- The backbone of a swinging arm that lowers two support wheels under a stair-climbing trolley. It carries all the other arm pieces.
- Positions from the middle of its length, along the pivot axis:
  - bearings at ±204.5 mm; turned journals close both ends, their shoulders seating at ±189.5 mm;
  - a pair of rod levers, 8 mm thick, centred at ±17.5 mm;
  - wheels at ±161 mm, each between two fork plates.
- Forks and levers leave from the same side and need a flat seat.
- Worst load: the rod pushes with 8 kN, 5.95 kN of it horizontal; each wheel pushes up with 2.37 kN and sends 395 N m of torque to the levers.
- Near the middle, fixed lugs leave a swing radius of 26 mm round the axis.
- The arm works in the wet.
- 600 a year.

Bending and twist act together, and the plates need a flat face, so a square hollow section fits better than a round one. I choose 35 × 35 × 4 mm in S355, sawn to 379 mm between the journal shoulders.

At the levers, horizontal bending is 2.98 kN × 187 mm = 557 N m, and vertical bending about 397 N m. Together they give roughly 200 MPa near a corner. Twist adds 395,000 / (2 × 31² × 4) = 51 MPa. A 30 × 30 × 3 mm tube would see about 359 MPa in bending and 90 MPa in twist, together past yield.

Going larger fails too: a 40 mm tube with 5 mm corners sweeps 26.2 mm and touches the lugs. This one sweeps 22.7 mm.

The journals seal both ends, so a 6 mm hole vents the tube during welding. It sits 30 mm from the middle, on the face opposite the forks.

Left open, that one hole couldn't rinse or drain the tube, so plating acid would stay inside. In use it would face upward when the wheels are down and let water in; with the wheels up it would lie halfway up the side, and between the journals' plugs, which reach 50 mm into each end, about 10.5 × 27 × 279 mm = 79 ml could stand below it and rust the tube unseen. So I have the hole welded shut once the welded arm has cooled, before zinc electroplating. The sealed arm must never be hot-dip galvanised, as it could burst in the bath.

The part in CadQuery (millimetres):

```python
"""Arm tube. The journals close its ends; a hole vents it in welding, and is welded shut before plating.
z runs along the pivot axis from one end, so the middle of the length is at z = 189.5; the forks and levers sit on the +x face."""

import cadquery as cq

ARM_TUBE = 35
ARM_TUBE_WALL = 4
ARM_VENT_X = -30
ARM_VENT_D = 6
ARM_HALF = 189.5


def rounded(w, h, r, length):
    return cq.Workplane("XY").rect(w, h).extrude(length).edges("|Z").fillet(r)


def box_section(w, h, wall, length):
    """A hollow section; its corners are one millimetre round inside."""
    return rounded(w, h, wall + 1, length).cut(rounded(w - 2 * wall, h - 2 * wall, 1, length))


vent = (
    cq.Workplane("YZ", origin=(-ARM_TUBE / 2, 0, ARM_HALF + ARM_VENT_X))
    .circle(ARM_VENT_D / 2)
    .extrude(ARM_TUBE_WALL)
)

result = box_section(ARM_TUBE, ARM_TUBE, ARM_TUBE_WALL, 2 * ARM_HALF).cut(vent)
```
